Once the wires lie in a servomotor's stator slot, something must close the slot toward the bore. That is this part's job. Radii are from the motor's axis.
- Slot mouth: 2.4 mm wide; the backs of its steel lips are at radius 29 mm.
- Slot lining: its inner faces are 4.64 mm apart at radius 29 and 5.88 mm at 32.5. Its edges begin at 29.2, so a strip of bare steel shows there.
- The steel stack is 130 mm long, and the lining stands out 3 mm at each end.
- Behind the part lie 80 enamelled wires that need 42 of the 87 mm² inside the lining.
- Supply is 400 V and the steel is earthed.
- 130 °C steadily, 150 °C for short times; everything is soaked in resin afterwards.
- 72,000 a year.

A flat strip would close the mouth but leave the lining's edges open, and a wire could slip past to the steel. So the part is a shallow U whose legs go down inside the lining. They end at radius 32.5 and overlap it by 3.3 mm.

A 0.35 mm laminate of PET film between aramid papers insulates and takes only about 4 mm² of the slot. It is rated for 155 °C, so the short spells at 150 °C are within its limit. It is cut on a steel-rule die, and both legs are folded hot over a form.

The back overlaps the mouth by 1.1 mm on each side. About 0.4 mm of that lies flat on the steel lips, and the rest is the rounded bend. The legs splay to 5.88 mm, following the slot's walls. At 136 mm the part ends flush with the lining, so the 3 mm of insulation beyond the stack is closed on all sides.

CAD program (build123d, mm):

```python
"""Slot wedge."""

import math
from build123d import *

SHEET_T = 0.5
SHEETS = 260
STACK_L = SHEETS * SHEET_T
SLOTS = 18
TOOTH_W = 5
SLOT_TOP = 29
SLOT_PITCH = 360 / SLOTS
LINER_T, LINER_OUT, LINER_TOP, PAPER_T = 0.25, 3, SLOT_TOP + 0.2, 0.35
LINER_L = STACK_L + 2 * LINER_OUT
WEDGE_R, WEDGE_END = 0.5, LINER_TOP + 3.3  # the wedge is a cap, whose legs lap the liner by 3.3


def tan(degrees):
    return math.tan(math.radians(degrees))


def outline(points, plane=Plane.XY):
    """A sketch through corners (u, v), or (u, v, radius) where rounded."""
    turn = sum(a[0] * b[1] - b[0] * a[1] for a, b in zip(points, points[1:] + points[:1]))
    with BuildSketch(plane) as sketch:
        Polygon(*[p[:2] for p in (points if turn > 0 else points[::-1])], align=None)
        for u, v, radius in (p for p in points if len(p) == 3):
            fillet(sketch.vertices().sort_by_distance((u, v, 0))[0], radius)
    return sketch.sketch


def slot_half_width(x, inset=0):
    return x * tan(SLOT_PITCH / 2) - (TOOTH_W / 2 + inset) / math.cos(math.radians(SLOT_PITCH / 2))


def wedge_shape(inset):
    """The top of a lined slot, as far as the wedge's legs reach."""
    top, r = SLOT_TOP + inset, WEDGE_R + PAPER_T - inset
    near, far = (slot_half_width(x, LINER_T + inset) for x in (top, WEDGE_END))
    return outline([(WEDGE_END, far), (top, near, r), (top, -near, r), (WEDGE_END, -far)])


with BuildPart() as wedge:
    with BuildSketch():
        add(wedge_shape(0))
        add(wedge_shape(PAPER_T), mode=Mode.SUBTRACT)
    extrude(amount=LINER_L)

result = wedge.part
```
